A double-acting cylinder folds the third boom of a demolition arm, and this is its pressure tube. Count along it from the foot pin. The tube butts on a steel base at 42 mm, with a 69.6 mm spigot inside, and ends at 458 mm against the flange of the rod gland. A nut with an M80x2 thread clamps that flange; it engages 14 mm of the tube's thread, which is 16 mm long. The model doesn't have this thread yet: the tube is still drawn plain there. The piston and its seal are made for a 70 mm bore, and the gland's O-ring seals at about 450 mm. Two steel blocks welded outside bring oil through 6 mm ways at 57 and 431 mm, on one line. Pressure reaches 230 bar; 150 tubes are needed a year.

The weakest place is the thread, because oil stands under part of it before the O-ring. With a root of 77.5 mm round a 70 mm bore, the wall sees √3 × 23 × 38.77² / (38.77² − 35²) = 215 MPa. S355 gives 1.6 times that, and takes the welds of base and blocks. The plain 5 mm wall sees 170 MPa.

The tube is cut to 416 mm, turned and threaded at its open end, drilled, and honed for the piston seal. Both ports are plain 6 mm radial holes, placed over the blocks' oil ways. The piston seal crosses the one at 431 mm on its way in, and a sharp edge there can cut it. Inside the bore that edge is therefore rounded by 0.5 mm, after drilling and before honing; it lies 27 mm from the open end, within easy reach of a grinding point. The seal never gets as far as the port at 57 mm, which is only deburred.

At the gland's end the bore opens by 2 mm over a 3 mm taper, so that the seals are squeezed in gradually and not cut. A 1.5 mm chamfer outside starts the nut.

The model, in CadQuery:

```python
"""Fold tube."""

import cadquery as cq

EYE_FLAT = 27.5
TUBE_D = 80
BORE = 70
FOLD_BARREL = 476
BASE_T = 14.5
GLAND_CONE = 12
GLAND_FLANGE_T = 6
ROD_PORT_BACK = 45
OIL_WAY = 6
CAP_PORT_AT = 57
PORT_ROUND = 0.5  # inside the bore, where the piston seal crosses a port on its way in


def revolved(*points):
    """A turned solid about z from its half section, given as (diameter, z)."""
    return (
        cq.Workplane("XZ")
        .polyline([(d / 2, z) for d, z in points])
        .close()
        .revolve(360, (0, 0), (0, 1))
    )


TUBE_START = EYE_FLAT + BASE_T
GLAND_SEAT = GLAND_CONE + GLAND_FLANGE_T  # from the gland's face to the tube's end
barrel = FOLD_BARREL

end = barrel - GLAND_SEAT
rod_port = barrel - ROD_PORT_BACK

ports = (
    cq.Workplane("XZ", origin=(0, TUBE_D / 2 + 1, 0))
    .pushPoints([(0, CAP_PORT_AT), (0, rod_port)])
    .circle(OIL_WAY / 2)
    .extrude(11)
)

tube = (
    revolved((BORE, TUBE_START), (TUBE_D, TUBE_START), (TUBE_D, end - 1.5), (TUBE_D - 3, end), (BORE + 2, end), (BORE, end - 3))
    .cut(ports)
    .edges(cq.selectors.BoxSelector(
        (-OIL_WAY, BORE / 2 - 1, rod_port - OIL_WAY),
        (OIL_WAY, BORE / 2 + 1, rod_port + OIL_WAY),
    ))
    .fillet(PORT_ROUND)
)

result = tube
```
